- Inner front wall of a granulator's double-walled hopper. The hopper leans 45 degrees, so this wall lies over the scrap and catches chips thrown up at about 8 m/s.
- Datum: the rotor's axis. Heights run up the hopper, offsets toward its front.
- Side walls: inner faces 302 apart.
- Seat bar at the foot: top at height 52, inner edge at offset 147.
- Feed chute: starts at height 720, its roof's inner face at offset 41.
- Outer skin, 2 mm: outside at offset 215 up to height 548, then sloping to offset 43 at height 720. 20 mm of foam must fit behind the liner.
- A post for the skin's screw stands on the liner at height 175.
- Colours change several times a week; nothing may hide chips.
- 150 a year.

The wall has to join a narrow chute to a wide cutter opening without pockets where the last colour could stay. One sheet of 3 mm S235, laser-cut and bent twice by 45 degrees, does that without a cross seam, and it welds readily to seat, sides and post.

At the top its face is at offset 41, flush with the chute's roof. It ends 5 mm short of it, which leaves a shallow groove to wipe out. Behind this groove the liner's outer top edge stands 0.8 mm off the skin, and through a bare gap dust and fine chips of the last colour would get into the foam space, where no cloth reaches them. So a self-adhesive strip of closed-cell sponge rubber, 10 mm wide and 3 mm thick, is stuck along the outside of the top edge, flush with it and from side wall to side wall, once the hopper is welded and painted. At the edge the skin squeezes it to 1.2 mm, which closes the gap. From height 651 it slopes out to offset 146 at height 546, which gives the scrap 105 mm more room over the rotor. Then it runs straight down to the seat. At 146 it stands 1 mm inside the seat's edge, so the edge makes no ledge.

The lower bend follows that of the outer skin. That leaves 64 mm between the walls on the straight part and about 45 on the slope, enough for the foam.

The model, in CadQuery:

```python
"""Front liner. The origin lies on the rotor's axis; z runs up the hopper and y toward its rear, so offsets toward the front are negative."""

import math

import cadquery as cq

SHEET = 2
WALL = 3
CHAMBER = 151
SPLIT_W = 40
BAR = 12
CHUTE_V = (-43, 167)
SEAM_W = 720
SEAT_W = SPLIT_W + BAR
THROAT_V = 146
# The top edge stops just short of the skin; a sponge rubber strip, 10 x 3, stuck along its outside closes the gap.
FRONT_LINER_FOLD = [(-THROAT_V, SEAT_W), (-THROAT_V, 546), (CHUTE_V[0] + SHEET, 651), (CHUTE_V[0] + SHEET, SEAM_W - 5)]

# The points run along one face, and the metal lies to their left; both bends are 45 degrees.
rise = WALL * math.tan(math.radians(22.5))
bottom, low_bend, high_bend, top = FRONT_LINER_FOLD
far_low_bend = (low_bend[0] - WALL, low_bend[1] + rise)
far_high_bend = (high_bend[0] - WALL, high_bend[1] + rise)

result = (
    cq.Workplane("YZ")
    .polyline([
        bottom, low_bend, high_bend, top,
        (top[0] - WALL, top[1]), far_high_bend, far_low_bend, (bottom[0] - WALL, bottom[1]),
    ])
    .close()
    .extrude(CHAMBER, both=True)
)

for (y, z), radius in [
    (low_bend, WALL),
    (far_low_bend, 2 * WALL),
    (high_bend, 2 * WALL),
    (far_high_bend, WALL),
]:
    result = result.edges(cq.selectors.NearestToPointSelector((0, y, z))).fillet(radius)
```
